Datum: the connector's nose, on its axis; x back.
- Closes an LC connector from behind, backs its spring and carries it in the plug's housing.
- Front body: ends at x = 12.1 with a 3.45 mm square pocket that narrows to 3.32 at x = 5.7. Side windows span x = 8.6 to 9.8 and are 1.7 high. Slits up to 1.0 wide, above and below, run from x = 3.9 to its rear end and let its sides spread.
- Spring: Ø2.1, from x = 4.9 to 12.3 at rest, up to 6 N.
- Ferrule carrier: a hexagon 2.6 across flats whose rear face rests at x = 4.9. It must stop after 1.0 mm.
- Guide tube: Ø1.3, ending at x = 12.9, or 13.9 when pushed. A 0.25 mm fibre leaves it and bends aside.
- Housing: bearing walls from x = 14.1 to 18.1 with notches 2.4 to 2.5 wide, 3.24 high between roof and lid.
- Rearward pull of 36 N including the spring; side pulls; indoor air; V-0.
- 1,200,000 a year.

One piece has to serve as spring seat, travel stop and mounting, so I mould it in V-0 nylon. The halves part sideways and free one barb each; two core pins meet at the spring's seat.

The nose reaches forward to x = 5.9, where its rim stops the hexagon after 1.0 mm. Its well is 2.35 mm wide at the mouth, less than the hexagon, and 6.4 mm deep. Behind it a 1.4 mm bore passes the tube and flares to 2.0 mm for the bending fibre.

Two barbs snap into the windows. They bear on about 1.06 mm² together, so 36 N gives 34 MPa; this is the spot to watch in a pull test.

The neck is 2.4 × 3.2 mm and 4.0 mm long, with 0.02 mm above and below, which limits tilt to 0.6° while the lid is pressed home. A flange in front and a 3.8 × 3.7 mm anchor behind hold it lengthwise.

CAD program (OpenSCAD, mm):

```openscad
// Rear cap. The solid's origin is on the axis at its front rim, 5.9 mm behind the connector's nose.

$fn = 96;
eps = 0.01;

FRAME = 4.47;
FRAME_R = 0.4;
CATCH_X = 8.6;
TIP_TO_CATCH = 10.4;
FERRULE_OUT = 4.9;
TIP_X = CATCH_X - TIP_TO_CATCH;
STROKE = 1.0;  // of the sprung ferrule
CORE_DRAFT = 0.6;
PLAY = 0.1;
FIT = 0.02;  // a side, in the seats that keep the two connectors straight
BODY_L = 12.1;
WINDOW_X = 9.2;
WINDOW_L = 1.2;
POCKET = 3.45;
POCKET_R = 0.5;
HOLDER_X = TIP_X + FERRULE_OUT;
HEX_L = 1.8;
LEAD_ANGLE = 30;
SPRING_L = 7.4;
SPRING_X = HOLDER_X + HEX_L;
CAP_X = SPRING_X + STROKE;
FLANGE_X = BODY_L + PLAY;
FLANGE_L = 1.9;
FLANGE_CONE = 0.7;
FLANGE_END_D = 4.8;
WELL_D = 2.35;
CAP_BORE = 1.4;
CAP_MOUTH = 2.0;
BARB = 0.33;
BARB_LAND = 0.3;
BARB_H = 1.5;
NECK_W = 2.4;
NECK_H = 3.2;
NECK_L = 4.0;
NECK_R = 0.3;
ANCHOR_W = 3.8;
ANCHOR_H = 3.7;
ANCHOR_L = 0.9;
HOUSING_X = FLANGE_X + FLANGE_L;

flange = FLANGE_X - CAP_X;
neck = HOUSING_X - CAP_X;
seat = SPRING_L - STROKE;
end = neck + NECK_L + ANCHOR_L;
catch = WINDOW_X + WINDOW_L / 2 - CAP_X;
foot = catch - WINDOW_L + PLAY;
root = POCKET / 2 - PLAY;
crest = POCKET / 2 + BARB;

// Stands its children on the plane across the axis at x.
module across(x) {
    translate([x, 0, 0]) rotate([90, 0, 90]) children();
}

// A rectangle with rounded corners.
module rounded(width, height, radius) {
    offset(r = radius)
        square([width - 2 * radius, height - 2 * radius], center = true);
}

// A round solid from its half section, as [x, diameter].
module turned(points) {
    across(0) rotate_extrude() polygon([for (p = points) [p[1] / 2, p[0]]]);
}

// The cone that opens a bore to its mouth at x.
module lead_in(x, mouth) {
    turned([
        [x - mouth / 2 / tan(LEAD_ANGLE), 0],
        [x + eps, 0],
        [x + eps, mouth + 2 * eps * tan(LEAD_ANGLE)]
    ]);
}

// The way of the guide tube and the fibre through the rear cap, from the spring's seat to a flared mouth.
module cap_bore() {
    wide = CAP_BORE + 2 * (end - seat) * tan(CORE_DRAFT);
    turned([[seat - eps, 0], [end + eps, 0], [end + eps, wide], [seat - eps, CAP_BORE]]);
    lead_in(end, CAP_MOUTH);
}

// Flange: the frame's outline, with its rear corners coned
module flange() {
    cone_d = norm([FRAME, FRAME]);
    slope = (cone_d - FLANGE_END_D) / FLANGE_CONE;
    difference() {
        across(flange) linear_extrude(FLANGE_L) rounded(FRAME, FRAME, FRAME_R);
        turned([
            [neck + eps, FLANGE_END_D - eps * slope],
            [neck + eps, 2 * FRAME],
            [neck - FLANGE_CONE, 2 * FRAME],
            [neck - FLANGE_CONE, cone_d]
        ]);
    }
}

module nose() {
    corner = POCKET / 2 - FIT - POCKET_R;
    across(0) hull()
        for (y = [-corner, corner], z = [-corner, corner])
            translate([y, z, 0])
                cylinder(h = flange + eps, r1 = POCKET_R - flange * tan(CORE_DRAFT), r2 = POCKET_R);
}

module barb() {
    linear_extrude(BARB_H, center = true)
        polygon([
            [foot, 0],
            [catch, 0],
            [catch, crest],
            [catch - BARB_LAND, crest],
            [foot, root]
        ]);
}

difference() {
    union() {
        flange();

        // Nose, with a barb for each window of the front body
        nose();
        barb();
        mirror([0, 1, 0]) barb();

        // The neck lies in the housing's front wall and bulkhead, which flange and anchor hold between them
        across(neck - eps) linear_extrude(NECK_L + 2 * eps) rounded(NECK_W, NECK_H, NECK_R);
        across(neck + NECK_L) linear_extrude(ANCHOR_L) rounded(ANCHOR_W, ANCHOR_H, NECK_R);
    }

    // Well for the spring
    across(-eps) cylinder(h = seat + eps, d1 = WELL_D, d2 = WELL_D - 2 * seat * tan(CORE_DRAFT));
    cap_bore();
}
```
